Design the seat for a drone's drop-in battery cassette. The cassette weighs 14 kg, has a base of 236 x 125 mm, and is dropped in and lifted out by hand many times a day, often wet.

Measure from the centre of the cassette's underside.
- Two side beams stand 256 mm apart inside. Each has two M5 threads: 11 mm aft and 190 mm up, and 51 mm aft and 161 mm up.
- Two plastic guide rails, 16 mm wide, are centred 30 mm aft. Their guiding faces are 237 mm apart; their thickness will be made to suit. Each takes M4 screws at 27, 72 and 117 mm up, which can only be driven from the inside.
- Beside the rails, the beams begin about 135 mm up.
- A tank wall stands 66 mm aft.

Yearly need: 300.

The beams hold the part high up and the cassette sits low, so it hangs between them as a U. One 3 mm sheet of 5052, laser-cut and bent twice at 4 mm inside radius, does this without a joint.

The uprights are 60 mm wide and 202 mm high, and fit the 256 mm between the beams. Each has two 5.5 mm holes for the beam screws and three 5.4 mm holes for clinch nuts. The nuts sit on the outside, below the beam, so the rail screws go in from the inside.

The shelf is 110 mm deep and reaches 50 mm ahead of the cassette's centre. A window of 170 x 56 mm saves about 75 g. If the 32 mm strip behind it carries all the weight, it bends at 137 N x 250 mm / 8 / 48 mm³ = 89 MPa, about half of the yield strength.

The model, in CadQuery:

```python
"""Battery cradle, in the drone's axes: y aft, z up. The centre of the cassette's underside lies at (0, BATTERY_Y, BATTERY_Z).
CRADLE_SCREWS are y and z in the axes of the drone's frame, which start at height FRAME_Z and are pitched by PITCH degrees."""

import cadquery as cq

PITCH, FRAME_Z = 7.5, 503
SIDE_X = 128
CLINCH_HOLE = 5.4
BATTERY_Y = -126
BATTERY_Z = 358
RAIL_Y = -96
RAIL_SCREW_Z = (385, 430, 475)
CRADLE_T, CRADLE_R, CRADLE_Y, CRADLE_TOP, SHELF_FRONT, SHELF_HALF = 3, 4, (-126, -66), 560, -176, 108
CRADLE_SCREWS = ((-108, 60), (-72, 26))
CLEARANCE = {3: 3.4, 4: 4.5, 5: 5.5, 6: 6.6, 8: 9}

MID = cq.Location((0, 0, FRAME_Z), (1, 0, 0), PITCH)

CRADLE_IN = SIDE_X - CRADLE_T
CRADLE_BOLTS = [(MID * cq.Location((0, y, z))).toTuple()[0][1:] for y, z in CRADLE_SCREWS]
CRADLE_NUTS = [(RAIL_Y, z) for z in RAIL_SCREW_Z]
SHELF_WINDOW = (170, 56)


def trough(grow):
    """The block inside the cradle's walls, grown at the sides and the bottom."""
    x, z = CRADLE_IN + grow, BATTERY_Z - grow
    return (
        cq.Workplane("XZ", origin=(0, CRADLE_Y[0], 0))
        .polyline([(-x, CRADLE_TOP), (-x, z), (x, z), (x, CRADLE_TOP)])
        .close()
        .extrude(CRADLE_Y[0] - CRADLE_Y[1])
        .edges("|Y and <Z")
        .fillet(CRADLE_R + grow)
    )


shelf = (
    cq.Workplane("XY", origin=(0, 0, BATTERY_Z))
    .polyline([
        (SHELF_HALF - 20, SHELF_FRONT),
        (SHELF_HALF, CRADLE_Y[0]),
        (-SHELF_HALF, CRADLE_Y[0]),
        (-(SHELF_HALF - 20), SHELF_FRONT),
    ])
    .close()
    .extrude(-CRADLE_T)
    .edges("|Z and <Y")
    .fillet(8)
)

window = (
    cq.Workplane("XY", origin=(0, BATTERY_Y, BATTERY_Z))
    .rect(*SHELF_WINDOW)
    .extrude(-CRADLE_T)
    .edges("|Z")
    .fillet(12)
)

bolt_holes = cq.Workplane("YZ").pushPoints(CRADLE_BOLTS).circle(CLEARANCE[5] / 2).extrude(SIDE_X + 1, both=True)
nut_holes = cq.Workplane("YZ").pushPoints(CRADLE_NUTS).circle(CLINCH_HOLE / 2).extrude(SIDE_X + 1, both=True)

result = trough(CRADLE_T).cut(trough(0)).union(shelf).cut(window).cut(bolt_holes).cut(nut_holes)
```
